Twelve separately wound teeth form a servo motor's stator; this sheet is one layer of one tooth. Sizes in mm from the shaft axis, tooth along +Y.

- 84 equal sheets make a 42 high stack; 30.24 million a year.
- The closed ring is gripped by 0.04 in the 76.00 bore of a ribbed aluminium housing, over retaining compound, and is then potted in resin.
- The rotor is 45.0 across.
- Moulded end caps sit on 1.5 pegs at x ±2.5, y 34.9. Their saddle is 6 wide between y 24 and 33.3, and their inner lip 10.4 wide.
- Each side of the tooth needs 34.7 mm² for wire inside a 0.2 liner.
- Wound teeth must join by sliding along the axis and then hold together as a ring.
- The field alternates at 250 Hz in normal running and 667 Hz at top speed. Peak torque puts 26 N on each tooth.

Thin silicon steel keeps eddy losses down at these frequencies: 0.5 mm M400-50A, stamped from strip that is already coated with bonding varnish.

The tooth is 6 wide, like the cap's saddle, and ends in a 10.4 shoe, which keeps the wire in and leaves under 2 mm between neighbours at the bore. The bore is 46, for a 0.5 gap to the rotor. The outside is 76.04, which gives the housing its grip up to about 70 °C. Aluminium outgrows steel, so above that the retaining compound and the resin hold the ring.

Each tooth's flux splits into two halves in the yoke, so the yoke needs 3 mm of steel. It is 4.7 deep in the middle, where 3.0 remains beside the 1.6 peg hole, and 3.5 at the joints.

One flank has a dovetail tongue and the other its slot, with 0.03 play at the tongue's tip and 0.02 on its slanting sides. After rounding, the head is 1.75 wide behind a 1.25 neck. Teeth slide together endwise and cannot be pulled apart sideways.

CAD program (FreeCAD, mm):

```python
"""Stator lamination."""

import math
import FreeCAD as App
import Part
from FreeCAD import Vector

TEETH = 12
SHEET = 0.5
STATOR_D, STATOR_BORE, STATOR_PRESS = 76, 46, 0.04  # a light shrink fit: 130 MPa at the roots of the housing's ribs at -20 C; when warm, the retaining compound and the resin hold
TOOTH_W, SHOE_W, SHOE_Y, YOKE_Y, PUNCH_R = 6, 10.4, 24, 33.3, 0.3
TONGUE_AT, TONGUE_L, TONGUE_NECK, TONGUE_HEAD, TONGUE_R, TONGUE_PLAY = 36.25, 1.2, 1, 2, 0.25, 0.03  # dovetails lock the wound teeth into a ring; they catch by 0.2 a side
PEG_D = 1.6
PEG_X = 2.5
PEG_Y = 34.9


def polar(radius, angle):
    return radius * math.cos(math.radians(angle)), radius * math.sin(math.radians(angle))


CAP_PEGS = [(side * PEG_X, PEG_Y) for side in (-1, 1)]


def symmetric_plate(half):
    """A sheet whose outline is the half and its mirror image across the Y axis."""
    points = [Vector(x, y, 0) for x, y in half + [(-x, y) for x, y in reversed(half)]]
    return Part.Face(Part.makePolygon(points + points[:1])).extrude(Vector(0, 0, SHEET))


def round_corners(plate, reach, radius):
    """Round the upright edges that lie within reach of the plane x = 0."""
    corners = [e for e in plate.Edges if e.BoundBox.ZLength > SHEET / 2 and abs(e.CenterOfMass.x) < reach]
    return plate.makeFillet(radius, corners)


def dovetail(play):
    """It points along -Y, from a foot that lies behind the joint at y = 0."""
    half = [(TONGUE_HEAD / 2 + play, -TONGUE_L - play), (TONGUE_NECK / 2 + play, 0), (TONGUE_HEAD / 2 + TONGUE_R, 0), (TONGUE_HEAD / 2 + TONGUE_R, TONGUE_R)]
    return round_corners(symmetric_plate(half), TONGUE_HEAD / 2 + TONGUE_R / 2, TONGUE_R)


def at_joint(shape, angle):
    return shape.translated(Vector(TONGUE_AT, 0, 0)).rotated(Vector(0, 0, 0), Vector(0, 0, 1), angle)


edge = 180 / TEETH
slot = YOKE_Y * math.tan(math.radians(edge))
half = [(SHOE_W / 2, SHOE_Y / 2), (SHOE_W / 2, SHOE_Y), (TOOTH_W / 2, SHOE_Y), (TOOTH_W / 2, YOKE_Y), (slot, YOKE_Y), polar(STATOR_D, 90 - edge)]
lamination = symmetric_plate(half)
lamination = lamination.common(Part.makeCylinder((STATOR_D + STATOR_PRESS) / 2, SHEET))
lamination = lamination.cut(Part.makeCylinder(STATOR_BORE / 2, SHEET))
lamination = round_corners(lamination, SHOE_W / 2 + 0.01, PUNCH_R)
lamination = lamination.fuse(at_joint(dovetail(0), 90 - edge)).removeSplitter()
lamination = lamination.cut(at_joint(dovetail(TONGUE_PLAY), 90 + edge))
for x, y in CAP_PEGS:
    lamination = lamination.cut(Part.makeCylinder(PEG_D / 2, SHEET, Vector(x, y, 0)))

result = lamination
Part.show(result)
```
